- Closes the inboard side of a hub-motor wheel and carries one of its two bearings.
- Datum: wheel axis and the rim's inboard face; "in" is toward the wheel's middle.
- Rim: 146 mm outside, 128 mm bore, six M4 threads on a 137 mm circle. The tyre leaves 148.4 mm free beside it.
- Bearing 6005 (25 × 47 × 12) sits from 0 to 12 mm in. It stays on a fixed axle while the cover turns.
- A lip seal, 25 × 40 × 7, sits from 2 to 9 mm out.
- Between radii 30 and 59 mm, windings and a sensor board come within 3.7 mm of the datum face.
- The joint with the rim takes a 124 × 2 O-ring.
- Load: 422 N on the wheel and 338 N sideways at 100 mm radius; the other bearing is 63 mm away.
- Puddles and dust, IP65. 600 a year.

The side force gives 338 × 100 / 63 = 537 N at this bearing, and its share of the wheel's weight adds 275 N. About 810 N is little for a 47 mm seat, so accuracy decides the shape, not strength. The motor's air gap depends on this cover running true, so I turn it from 6061 bar.

A 7 mm spigot, 0.06 mm smaller than the rim's bore, centres the cover and carries the O-ring's groove. The bearing sits in a hub with a 5 mm wall, against a 2 mm shoulder. On the shoulder's other side is the lip seal's seat, in a boss that stands 6 mm proud of the cover.

Between hub and spigot a ring-shaped recess is turned down to 1 mm from the rim's face. It leaves a 4 mm web and keeps 2.7 mm clear of the sensor board's lead. The flange is 3 mm thick and 148 mm across, which just fits inside the tyre.

The model, in build123d:

```python
"""Back cover, about the wheel axis z. z = 0 is the tyre's middle; the rim's inboard face is at z = -28, and "in" is toward +z."""

from math import cos, radians, sin
from build123d import *

RIM_D = 146
COVER_T = 3
BACK_Z = -28
BACK_PCD = 137
MAGNET_D = 128
WHEEL_BEARING_Z = (-28, 35)
O_RING_GROOVE = (2.35, 5, 1.58)  # for a 2 mm cord: from, to, and deep below the bore
CUT = Mode.SUBTRACT


def outline(points):
    """A closed sketch through (x, y) or (x, y, corner radius)."""
    if sum(a[0] * b[1] - a[1] * b[0] for a, b in zip(points, [*points[1:], points[0]])) < 0:
        points = points[::-1]
    with BuildSketch() as sketch:
        Polygon(*[p[:2] for p in points], align=None)
        for x, y, radius in (p for p in points if len(p) > 2 and p[2]):
            fillet(sketch.vertices().sort_by_distance((x, y, 0))[0], radius)
    return sketch.sketch


def turned(points):
    """The half section of a round piece, through (radius, z) or (radius, z, chamfer)."""
    corners = []
    for before, (r, z, *cut), after in zip([points[-1], *points], points, [*points[1:], points[0]]):
        here = Vector(r, z)
        corners += [here + (Vector(*other[:2]) - here).normalized() * cut[0] for other in (before, after)] if cut else [here]
    return Plane.XZ * outline([(c.X, c.Y) for c in corners])


def pins(starts, way, diameter, length, mode=Mode.ADD):
    with Locations(*[Plane(start, z_dir=way) for start in starts]):
        Cylinder(diameter / 2, length, align=(Align.CENTER, Align.CENTER, Align.MIN), mode=mode)


def holes(starts, way, diameter, depth):
    pins(starts, way, diameter, depth, CUT)


def sleeve(bore, outside, z0, z1, edge=0.0, mode=Mode.ADD):
    cut = (edge,) if edge else ()
    revolve(turned([(bore / 2, z0, *cut), (outside / 2, z0, *cut), (outside / 2, z1, *cut), (bore / 2, z1, *cut)]), Axis.Z, mode=mode)


def circle(diameter, count, z, phase=0):
    return [(diameter / 2 * cos(radians(phase + 360 * k / count)), diameter / 2 * sin(radians(phase + 360 * k / count)), z) for k in range(count)]


UP = (0, 0, 1)


def spigot(bore, face, way):
    """From a cover's face to the tip of its spigot, with the groove for a 2 mm O-ring."""
    r, floor, near, far = bore / 2 - 0.03, bore / 2 - O_RING_GROOVE[2], *(face + way * z for z in O_RING_GROOVE[:2])
    return [(r, face), (r, near), (floor, near), (floor, far), (r, far), (r, face + way * 7, 0.8)]


seat, back = WHEEL_BEARING_Z[0], BACK_Z - COVER_T
with BuildPart() as cover:
    outside = [(20, -37, 0.5), (26, -37, 0.5), (29, back), (RIM_D / 2 + 1, back, 0.8), (RIM_D / 2 + 1, BACK_Z)]
    inside = [(28.5, BACK_Z + 7), (28.5, seat + 12, 0.5), (23.49, seat + 12, 0.5), (23.49, seat), (18, seat), (18, -30), (20, -30)]
    revolve(turned(outside + spigot(MAGNET_D, BACK_Z, 1) + inside), Axis.Z)
    sleeve(57, 120, BACK_Z + 1, BACK_Z + 7, mode=CUT)
    holes(circle(BACK_PCD, 6, back), UP, 4.5, COVER_T)

result = cover.part
```
